A push key works the power switch inside a closed plastic shell, and it has to be fitted from outside after the shell is shut. It moves in a round collar whose bore is 7.26 mm at the lower edge and 7.4 mm at the top, 8.4 mm higher. Taking that lower edge as datum, the switch's 1.8 mm plunger ends 2.7 mm below it, on the same axis, and closes after 0.25 mm; the switch body's top is 3.6 mm below. The key must not press the switch by itself, must not fall out, and is pushed by a thumb. We need 200,000 a year, for dry use at 0 to 40 °C.

Fitting from outside calls for a snap, so the key is a hollow ABS moulding, 7 mm across, that holds itself. Four slits divide its 0.9 mm skirt into two guides, which keep it straight, and two legs with 0.5 mm barbs. The barbs span 8 mm, so each leg bends about 0.37 mm through the 7.26 mm bore. The slits run 7.9 mm up the skirt, which keeps the strain to about 1.3 %.

A stem in the middle reaches the plunger. At rest the barbs hang 0.3 mm below the collar's edge, so the collar never pulls the key down on the switch. The top then stands 0.6 mm above the collar, more than the 0.25 mm of travel, so a thumb can always close the switch.

The model, in CadQuery:

```python
"""Power key. Clicks into the closed shell from outside. Its skirt is slit into two guides and two legs, whose barbs catch under the collar,
with play so that the stem never presses the switch by itself. z = 0 is the top of the barbs, at rest 0.3 mm below the collar's lower edge."""

import cadquery as cq

DRAFT = 0.7
WALL_DRAFT = 0.55
KEY_D = 7
KEY_SEAT = 43.2
KEY_PLAY = 0.3
KEY_H, KEY_WALL, KEY_LEG, KEY_BARB, KEY_LAND = 9.3, 0.9, 7.5, 0.5, 0.4
BOARD_Z, BOARD_T = 37, 1


def turned(points):
    """A body of revolution about z from its (radius, z) profile."""
    return cq.Workplane("XZ").polyline(points).close().revolve(360, (0, 0, 0), (0, 1, 0))


stem, r, roof = BOARD_Z + BOARD_T + 2.5 - KEY_SEAT + KEY_PLAY, KEY_D / 2, KEY_H - 1.3
barb = turned([(r - KEY_WALL, 0), (r + KEY_BARB, 0), (r + KEY_BARB, -KEY_LAND), (r - 0.2, -1.8), (r - KEY_WALL, -1.8)])
barbs = barb.intersect(cq.Workplane("XY").box(10, 2.4, 2).translate((0, 0, -1)))
bore = (
    cq.Workplane("XY")
    .workplane(offset=-2)
    .circle(KEY_D / 2 - KEY_WALL + 0.01)
    .extrude(roof + 2, taper=WALL_DRAFT)
)
slit = (
    cq.Workplane("XY")
    .workplane(offset=-KEY_LAND)
    .center(3, 0)
    .rect(3, 1.2)
    .extrude(KEY_LEG + KEY_LAND, taper=WALL_DRAFT)
)

key = turned([(0, -KEY_LAND), (r, -KEY_LAND), (r - 0.09, KEY_H - 0.4), (r - 0.5, KEY_H), (0, KEY_H)])
key = key.union(barbs).cut(bore)
for heading in (40, 140, 220, 320):
    key = key.cut(slit.rotate((0, 0, 0), (0, 0, 1), heading))
key = key.union(
    cq.Workplane("XY", origin=(0, 0, roof))
    .workplane(invert=True)
    .circle(2.5 / 2)
    .extrude(roof - stem, taper=DRAFT)
)

result = key
```
